A welding robot's floor stand needs a top that joins its four legs and carries the robot's adapter plate. From the centre of the top, the legs are 60 mm square tubes with axes at ±155 mm both ways, welded on from below; the adapter plate is 286 mm square with M12 threads at ±85 mm both ways, and its screws come up from underneath. On the adapter plate, which is 20 mm thick, stands the robot's foot, 290 mm square. The robot weighs about 150 kg and tilts the joint with up to 1.3 kN m in any direction; the top also takes an M10 clamping knob, 48 mm across, for an earth lead, reachable from above beside the adapter plate, and 500 are made a year.

Pressure is no problem here: the adapter plate reaches 18 mm over each leg, so the load goes straight down. The pull on a screw governs. With the arm on a diagonal it is at most 1.3 kN m / 0.24 m = 5.4 kN, acting 57 mm from the leg's corner. Spread at 45° over 114 mm of a 12 mm plate, that bends it with about 113 MPa, which S235 bears.

The plate is laser cut, 370 mm square, flush with the legs' outer faces, with 6 mm corners. Four 13.5 mm holes pass the M12 screws.

The M10 thread for the knob lies at x −171, y 80. There the knob clears the adapter plate by 4 mm and the robot's foot above it by 2 mm, and the hole comes out beside the leg, not on it. The plate is painted after welding. Paint would insulate the earth lead, so the M10 thread and a spot 28 mm across round it on the upper face are masked first and stay bare. The spot reaches 1 mm beyond the knob's 26 mm foot all round. Bare steel rusts, so thread and spot get contact grease once the paint is dry.

CAD program (CadQuery, mm):

```python
"""Stand top."""

import cadquery as cq

CLEAR = {12: 13.5}
STAND = dict(top=370, t=12, knob=(-171, 80))
ADAPTER = dict(screws=85)

top = (
    cq.Workplane("XY")
    .box(STAND["top"], STAND["top"], STAND["t"], centered=(True, True, False))
    .edges("|Z")
    .fillet(6)
)
top = (
    top.faces(">Z")
    .workplane(origin=(0, 0, 0))
    .rect(2 * ADAPTER["screws"], 2 * ADAPTER["screws"], forConstruction=True)
    .vertices()
    .hole(CLEAR[12])
)
top = (
    top.faces(">Z")
    .workplane(origin=(0, 0, 0))
    .pushPoints([STAND["knob"]])
    .hole(10)  # M10, for the knob that clamps the bonding lead; masked with a 28 mm spot on the upper face, which stays free of paint
)

result = top
```
